The back of a robot's cabinet is a flat plastic sheet, 4 mm thick, with an opening of 280 × 270 and corners of 12. A service door of 278 × 268 × 4 must lie in it flush with the outside and needs something to rest on and screw to. Ten sets a year.

Datum: centre of the opening, on the sheet's inner face.

- Door screws: 4.2 × 16, thread-forming, at (±130, ±125).
- The door with two fans and a camera weighs about 0.5 kg. The fans, 80 square, stand inward at (±70, 59).
- With the door off, a controller 226 wide and 170 high must pass through.
- Nuts of nearby switches begin 162 to each side of the centre. Above +157 the sheet starts to bend.
- Cooling air and some splash water reach the joint.
- The sheet's outside must show no fixings other than the door's.

A rebate with four screw bosses is wanted, and the sheet may show no other fixings. So this is a ring bonded to the sheet's inner face, printed in PA12 with its bosses in one piece.

The ring measures 310 × 300 outside and is 3 mm thick. It laps 15 onto the sheet for the bond and stays clear of the switch nuts and the bend. Inside it is 256 × 246, so the door rests on an edge 11 wide all round, which also covers the gap. The sheet and the door are both 4 thick, so the door ends up flush.

Each screw gets a boss 12 across and 15 deep. Through the 4 mm door, 12 mm of the screw are left to bite in a 3.1 mm pilot hole. The bosses stand in the corners and leave 248 between them, enough for the controller's 226.

The model, in CadQuery:

```python
"""Door frame."""

import cadquery as cq

WALL = 3
DOOR = (280, 270)
DOOR_V = 171
DOOR_LAP = 15


def corners(width, height, x=0, y=0):
    return [(x + u * width / 2, y + v * height / 2) for u, v in ((-1, -1), (1, -1), (1, 1), (-1, 1))]


def pad(width, height, radius, z0, z1, at=(0, 0)):
    """A rectangle with round corners, extruded."""
    return (
        cq.Workplane("XY", origin=(*at, z0))
        .rect(width, height)
        .extrude(z1 - z0)
        .edges("|Z")
        .fillet(radius)
    )


DOOR_SCREWS = corners(DOOR[0] - 20, DOOR[1] - 20, 0, DOOR_V)


def make_door_frame():
    """Bonded to the sheet's inner face, it is the door's rebate. That face is z = 0, z points outward, and the opening's centre lies at (0, 171)."""
    bosses = cq.Workplane("XY").pushPoints(DOOR_SCREWS).circle(12 / 2).extrude(-15)
    # Pilot holes for screws that form their own thread.
    pilots = cq.Workplane("XY", origin=(0, 0, 1)).pushPoints(DOOR_SCREWS).circle(0.78 * 4 / 2).extrude(-17)
    return (
        pad(DOOR[0] + 2 * DOOR_LAP, DOOR[1] + 2 * DOOR_LAP, 12, -WALL, 0, (0, DOOR_V))
        .cut(pad(DOOR[0] - 24, DOOR[1] - 24, 12, -WALL, 0, (0, DOOR_V)))
        .union(bosses)
        .cut(pilots)
    )


result = make_door_frame()
```
